Please design the conductor that joins a cable terminal to the switching tip in a 63 A isolator. There are two in each of four poles, so 400,000 a year. It carries 63 A continuously at 3.5 A/mm² or less, and 800 A for a second. Datum: pole centre, y toward the cable. A silver-nickel tip 6 mm across is brazed beneath it at y 10. It crosses the housing's wall through a slot 9.1 mm wide, in which a pocket 12.1 mm wide begins at y 19.3 and opens toward the cable. At y 28 a steel cage, 10.4 mm wide inside, surrounds it. An M4 screw in the cage's roof, tightened to 1.2 N·m, presses on its top and draws the conductor of 2.5 to 16 mm² against its underside. The contact must not shift when a stiff cable is pushed in. A tongue of the deck blocks its outer end at y 35.7.

One flat strip does the whole job, blanked from copper and silver plated. At 9 × 2 mm it has 18 mm², so 63 A gives 3.5 A/mm². The 9 mm width also just passes the wall's slot, and clears the cage by 0.7 mm on each side.

Two ears make it 12 mm wide from y 19.4 to 22.3. Their shoulders meet the end of the housing's pocket after 0.1 mm, so a cable pushed in can't drive the contact toward the other pole end. The strip's tail ends at y 35.4, where the deck's tongue holds it the other way.

The terminal screw clamps with about 1.2 / (0.2 × 0.004) = 1,500 N. It bears directly opposite the conductor, so the strip is squeezed rather than bent, and 2 mm is enough.

At the inner end the strip narrows to 6 mm and stops at y 6, 1 mm past the tip. Corners have 0.4 mm radii, except the two inner ones where the ears' shoulders begin. There, such radii would overlap the sharp corners between the housing's slot and pocket by 0.06 mm, and ride on them before the shoulders bear. Only radii under 0.05 mm, the play beside the strip, would let plain shoulders bear, and that is too sharp to blank. So each shoulder has a tapered relief beside the waist, 0.6 mm wide and about 0.3 mm deep, with a 0.2 mm radius at its root. This radius begins 0.07 mm beyond the shoulder's face, so the housing's corners stay clear of it. Each shoulder keeps a flat about 0.35 mm wide to bear on, and the waist keeps its full 9 mm.

CAD program (CadQuery, mm):

```python
"""Fixed contact."""

import cadquery as cq

STRIP_T = 2
STRIP_R = 0.4
RELIEF_W, RELIEF_L, RELIEF_R = 0.6, 0.5, 0.2  # in the ears' shoulders; length before its root is rounded
WAIST_W = 9
EAR_W = 12
EAR_YS = (19.4, 22.3)
TIP_Y = 10
TIP_D = 6
TIP_RIM = 4
TERMINAL_Y = 28
TERMINAL_L = 12
LEDGE = 1.4
TAIL_Y = TERMINAL_Y + TERMINAL_L / 2 + LEDGE


def symmetric(half):
    """An outline from its right half, listed upward."""
    return [*half, *[(-x, y) for x, y in reversed(half) if x]]


def contact_outline():
    """Its ears are keyed in the chamber's wall, whose sharp corners the reliefs clear."""
    edge, ear, (near, far) = WAIST_W / 2, EAR_W / 2, EAR_YS
    return symmetric([(TIP_D / 2, TIP_Y - TIP_RIM), (edge, TIP_Y), (edge, near + RELIEF_L), (edge + RELIEF_W, near), (ear, near), (ear, far), (edge, far), (edge, TAIL_Y)])


outline = contact_outline()

# Picks the upright edges at the roots of the two reliefs
root_x, root_y = WAIST_W / 2, EAR_YS[0] + RELIEF_L
roots = cq.selectors.BoxSelector((-root_x - 0.1, root_y - 0.1, 0.1), (root_x + 0.1, root_y + 0.1, STRIP_T - 0.1))

result = (
    cq.Workplane("XY")
    .polyline(outline)
    .close()
    .extrude(STRIP_T)
    .edges(cq.selectors.StringSyntaxSelector("|Z") - roots)
    .fillet(STRIP_R)
    .edges(roots)
    .fillet(RELIEF_R)
)
```
